A toggle closes the contacts of a circuit breaker and stays shut with its knee 2.6 mm past centre. Two equal links, side by side, form its lower half.
- Foot pin and knee pin: 7.95 mm diameter, 46 mm apart.
- Each link has a gap of 4.4 mm, between a middle plate and the parts outside.
- Past centre, the link must come to rest on a fixed round sleeve of 14 mm. The sleeve's axis is then 28.2 mm from the foot pin, 30.5° off the line from foot to knee.
- On tripping, the foot pin is pulled 32 mm away from the knee, nearly in line with the link. The link must use the same sleeve to push the knee back over centre.
- Load: 150 N m on the pole shaft at 35 mm, so 4.3 kN on the pair.
- 4,000 a year.

Along the side that faces the sleeve, this link is hollowed to a radius of 26 mm. With the knee 2.6 mm past centre, the sleeve still stands 0.13 mm off the straight edge that leads from the foot into that hollow. It stops the link on this edge, 7.2 mm from the centre line, when the knee is 2.9 mm past centre. The further 0.3 mm does no harm, as the horn brings the knee back from either place.

Toward the knee the hollow runs out into a horn, whose 3 mm tip radius is centred 12.2 mm off the centre line. When the foot is pulled away, the horn is drawn against the sleeve, which forces the link aside and the knee back over centre. A straight link would slide past.

Strength is ample: 2.15 kN on 9 x 4 mm beside a pin hole is 60 MPa. Wear and blows decide the material, as the edge strikes the sleeve at each operation. The link is laser-cut from 4 mm 42CrMo4, hardened, and ground to 8 mm in both bores. The 4 mm leave 0.4 mm of play in the gap.

The model, in OpenSCAD:

```openscad
// Lower link. Past centre its edge rests on the fixed sleeve; as the foot pin is pulled away, its horn kicks the knee back over.

$fn = 96;

function polar(centre, radius, angle) = centre + radius * [cos(angle), sin(angle)];

function heading(start, end) = atan2(end[1] - start[1], end[0] - start[0]);

function swing(point, pivot, angle) = polar(pivot, norm(point - pivot), heading(pivot, point) + angle);

// The pin between two links that reach from start to end: left of that line (hand 1) or right of it (-1).
function elbow(start, first, end, second, hand) =
    let (
        span = norm(end - start),
        opening = acos((first^2 + span^2 - second^2) / (2 * first * span))
    )
    polar(start, first, heading(start, end) + hand * opening);

ORIGIN = [0, 0];
POLE_SHAFT = [85, 208];
POLE_SWING = 55;
TOGGLE_PIN = polar(POLE_SHAFT, 36, 210);
LINK_T = 4;
CAM_SHAFT = [88, 114];
LOWER_LINK = 46;
UPPER_LINK = 45.5;
HOOK_PIN_LATCHED = polar(CAM_SHAFT, 58, 160);
KNEE_CLOSED = elbow(HOOK_PIN_LATCHED, LOWER_LINK, swing(TOGGLE_PIN, POLE_SHAFT, -POLE_SWING), UPPER_LINK, 1);  // 2.6 past centre
PAWL_PIVOT = [23, 160];
PAWL_SLEEVE_D = 14;

module discs(d, centres = [ORIGIN]) {
    for (centre = centres)
        translate(centre) circle(d = d);
}

function turn(angle) = (angle % 360 + 360) % 360;

// Direction from the centres to the points where the belt leaves circle a and meets circle b.
function normal(a, b) = heading(a[0], b[0]) - acos((a[1] - b[1]) / norm(b[0] - a[0]));

// The outline that a belt takes, anticlockwise round [centre, radius] circles; a negative radius is a hollow.
module belt(circles) {
    n = len(circles);
    normals = [for (k = [0 : n - 1]) normal(circles[k], circles[(k + 1) % n])];
    polygon([
        for (k = [0 : n - 1])
            let (
                arrive = normals[(k + n - 1) % n],
                leave = normals[k],
                wrap = circles[k][1] > 0 ? turn(leave - arrive) : -turn(arrive - leave),
                steps = max(8, ceil(abs(wrap) / 360 * $fn))
            )
            for (i = [0 : steps])
                polar(circles[k][0], circles[k][1], arrive + wrap * i / steps)
    ]);
}

lean = heading(HOOK_PIN_LATCHED, KNEE_CLOSED);
stop = polar(ORIGIN, norm(PAWL_PIVOT - HOOK_PIN_LATCHED), heading(HOOK_PIN_LATCHED, PAWL_PIVOT) - lean);

module link() {
    linear_extrude(LINK_T)
        difference() {
            belt([
                [ORIGIN, 8.5],
                [[LOWER_LINK, 0], 8.5],
                [[LOWER_LINK + 5, 12.2], 3],
                [polar(stop, 26 - PAWL_SLEEVE_D / 2, 80), -26]
            ]);
            discs(8, [ORIGIN, [LOWER_LINK, 0]]);
        }
}

link();
```
